As the last gear of a toy robot's train, this one turns the cam shaft at 40 rpm through a slip clutch that sits inside it, and passes up to 0.3 N m before the clutch jumps. Along the shaft from a shoulder at 0, a 10-tooth nylon pinion of module 0.7 and profile shift +0.3 lies from −0.2 to 7.8 mm at 12.15 mm from the axis, for a reduction of 2.5, and another gear's face runs at −0.2 mm. The clutch has a hub about 6.3 mm across from 0 to 8.2 mm, and three sprung pawls, evenly spaced from 1.3 to 8.2 mm, that stand from 5.9 to 6.6 mm radius; they must be driven firmly one way and slip easily the other, and 50,000 gears are needed a year.

A reduction of 2.5 from ten teeth gives 25 teeth, and a pitch radius of 8.75 mm leaves room for the clutch inside. The gear is a drum 8 mm long with a 1.2 mm web at one end, moulded in acetal against the nylon pinion. At 0.3 N m the teeth carry 34 N over 7.8 mm.

The drum's inside is 12 mm across, with twelve notches 0.7 mm deep. Twelve divides by three, so all the pawls drop in together and share the load. Each notch has a radial flank for driving and a ramp of about 20 degrees of arc the other way, over which the pawls slide out with little torque.

The web's 6.4 mm hole runs on the clutch's hub. Funnels at hole and drum help the clutch in. The gate lies in a well 0.5 mm deep, clear of the neighbouring gear, under a tooth and near the shallow end of a ramp, where the rim is almost at its thickest.

The model, in CadQuery:

```python
"""Output gear. The shaft runs along x, and its shoulder, the brief's 0, is at x = 1.6."""

from math import acos, cos, degrees, pi, radians, sin, tan
import cadquery as cq

SEAT_DRAFT = 0.55  # in bores and on plugs
LEAD_IN = 0.4
FIT = 0.1  # a side, on plugs and bearings
VESTIGE, WELL_R = 0.5, 0.9  # how far a pin gate may stand proud, and the well that sinks it below a running face
MODULE = 0.7
SHIFT = 0.3
DEDENDUM = 1.4
ROOT_FILLET = 0.3
BACKLASH = 0.2
LAST = (10, 25)
OUTPUT_X = (1.6, 9.6)
OUTPUT_GATE_R = 6.5
OUTPUT_GATE_TOOTH = 12
DRUM_R = 6
DRUM_WEB = 1.2
NOTCHES = 12
PAWL_H = 0.6
PAWL_LAND = 4
RAMP_END = 26
CLUTCH_X = (OUTPUT_X[0] + DRUM_WEB + FIT, 9.8)
CLUTCH_HUB_R = 3.2


def side(x):
    """The sketch plane across the robot at x; its axes are y and z."""
    return cq.Workplane("YZ", origin=(x, 0, 0))


def polar(r, angle, centre=(0, 0)):
    return centre[0] + r * cos(radians(angle)), centre[1] + r * sin(radians(angle))


def cone(x, at, radius, end_radius, height, way):
    """A cone that starts at x and runs that way along it."""
    return cq.Workplane(obj=cq.Solid.makeCone(
        radius, end_radius, height, cq.Vector(x, *at), cq.Vector(way, 0, 0)))


def funnel(x, radius, way):
    """The lead-in of a bore that opens at x and runs that way along it."""
    return cone(x, (0, 0), radius + LEAD_IN, radius - 0.3, LEAD_IN + 0.3, way)


def gate_well(x, at, way):
    """The well round a pin gate in the face at x, sunk that way along it"""
    return cone(x, at, WELL_R, WELL_R - VESTIGE * tan(radians(10)), VESTIGE, way)


def gear_outline(teeth, shift, x, module=MODULE):
    """Involute teeth of 20 degrees with rounded roots, the first one pointing along y."""
    pitch, alpha = module * teeth / 2, radians(20)
    base, tip, root = pitch * cos(alpha), pitch + module * (1 + shift), pitch - module * (DEDENDUM - shift)
    thick = module * (pi / 2 + 2 * shift * tan(alpha)) - BACKLASH / 2

    def half_angle(r):
        roll = acos(base / max(r, base))
        return degrees(thick / 2 / pitch + tan(alpha) - alpha - tan(roll) + roll)

    heel, gap = root + ROOT_FILLET * module, 360 / teeth
    middle, foot = (base + tip) / 2, half_angle(base)
    outline = side(x).moveTo(*polar(heel, -foot))
    for k in range(teeth):
        a = k * gap
        outline = (
            outline.lineTo(*polar(base, a - foot))
            .threePointArc(polar(middle, a - half_angle(middle)), polar(tip, a - half_angle(tip)))
            .lineTo(*polar(tip, a + half_angle(tip)))
            .threePointArc(polar(middle, a + half_angle(middle)), polar(base, a + foot))
            .lineTo(*polar(heel, a + foot))
            .threePointArc(polar(root, a + gap / 2), polar(heel, a + gap - foot))
        )
    return outline.close()


def make_drum(x, depth):
    """The ratchet inside the output gear: each notch has a radial flank that drives, and a long ramp."""
    floor, pitch = DRUM_R + PAWL_H + FIT, 360 / NOTCHES
    # turned half a pitch, so that the cone's seam falls in a notch
    drum = cone(x, (0, 0), DRUM_R, DRUM_R - depth * tan(radians(SEAT_DRAFT)), depth, -1)
    drum = drum.rotate((0, 0, 0), (1, 0, 0), pitch / 2)

    # the ramp runs on into the drum, to its point nearest the axis
    top, end = polar(floor, PAWL_LAND + 1), polar(DRUM_R, RAMP_END)
    dy, dz = end[0] - top[0], end[1] - top[1]
    t = -(top[0] * dy + top[1] * dz) / (dy**2 + dz**2)
    inner = (top[0] + t * dy, top[1] + t * dz)
    notch = (
        side(x)
        .polyline([(0, 0), polar(floor, -0.3), top, inner])
        .close()
        .extrude(-depth, taper=SEAT_DRAFT)
    )
    for k in range(NOTCHES):
        drum = drum.union(notch.rotate((0, 0, 0), (1, 0, 0), k * pitch))
    return drum


OUTPUT_GATE = polar(OUTPUT_GATE_R, 360 * OUTPUT_GATE_TOOTH / LAST[1])


def make_output_gear():
    """A toothed drum that turns on the hub of the clutch coupler, and drives its pawls."""
    start, end = OUTPUT_X
    return (
        gear_outline(LAST[1], -SHIFT, start)
        .extrude(end - start)
        .cut(make_drum(CLUTCH_X[1], CLUTCH_X[1] - start - DRUM_WEB))
        .cut(side(start).circle(CLUTCH_HUB_R).extrude(DRUM_WEB))
        .cut(funnel(start + DRUM_WEB, CLUTCH_HUB_R - FIT, -1))
        .cut(funnel(end, DRUM_R + 0.2, -1))
        .cut(gate_well(start, OUTPUT_GATE, 1))
    )


result = make_output_gear()
```
